Through this pane a person reads the label of a fuse while its cover is on. Behind it are the fuse's live end caps, at up to 1,000 V, so it must never come loose or leave a gap.

- The cover is of flame-retardant polycarbonate. Its opening is 19.4 x 30.4 mm.
- Round the opening is a flat seat, 22.7 x 33.7 mm, 1.7 mm below the cover's front face. From 0.5 mm above the seat, the recess widens to 23.4 x 34.4 mm.
- Nothing may stand out of the cover's face.
- The fuse comes within 1.3 mm of the seat's plane and gives off about 9 W.
- The only load is the push of a finger.
- 40,000 a year.

A clip could be prised off and would leave a gap to live metal, so the window is welded to its seat all round. Clear, flame-retardant polycarbonate is the natural choice: it welds to a cover of the same plastic.

The pane is 22.4 x 33.4 mm, with 0.15 mm of play on each side in its seat. At 1.5 mm thick it ends 0.2 mm below the cover's face, so nothing catches on its edge.

A bead runs round the back, 0.8 mm wide at its root and 0.3 mm high, with a narrow crest. The crest melts first and gives an unbroken seam. It lies wholly on the ledge, outside the opening, so the view stays clear.

The mould parts at the front face and fills from a short edge. The wider part of the recess has room for the gate's scar and for flash.

The part in build123d (millimetres):

```python
"""Window. Welded all round into the cover, over the fuse's live caps."""

from functools import cache
from build123d import *

DRAFT = 0.6
PANE = (22.4, 33.4)
PANE_T = 1.5


def level(z):
    return Plane.XY.offset(z)


def drafted(sketch, amount, mode=Mode.ADD, angle=DRAFT, both=False, rounding=0):
    """Extrudes a sketch so that it narrows away from its plane, with true planes and cones, and rounds the far end."""
    plane, faces, solids = sketch.workplanes[0], sketch.sketch.faces(), []
    extrude(amount=amount, mode=Mode.PRIVATE)
    for length in (amount, -amount)[:1 + both]:
        way = Plane(plane.origin, z_dir=plane.z_dir * length)
        for face in faces:
            solid = Solid.extrude(face, plane.z_dir * length)
            solid = solid.draft([f for f in solid.faces() if abs(f.normal_at().dot(plane.z_dir)) < 0.5], way, angle)
            solids.append(solid.fillet(rounding, solid.faces().sort_by(Axis(way.origin, way.z_dir))[-1].edges()) if rounding else solid)
    add(solids, mode=mode)


@cache
def weld_bead():
    """The window's energy director, drawn sunk into its seat"""
    with BuildPart() as p:
        with BuildSketch() as s:
            Rectangle(PANE[0] - 0.6, PANE[1] - 0.6)
            Rectangle(PANE[0] - 2.2, PANE[1] - 2.2, mode=Mode.SUBTRACT)
        drafted(s, -0.3, angle=40)
    return p.part


with BuildPart() as p:
    with BuildSketch(level(PANE_T)) as s:
        Rectangle(*PANE)
    drafted(s, -PANE_T)
    add(weld_bead())

result = p.part
```
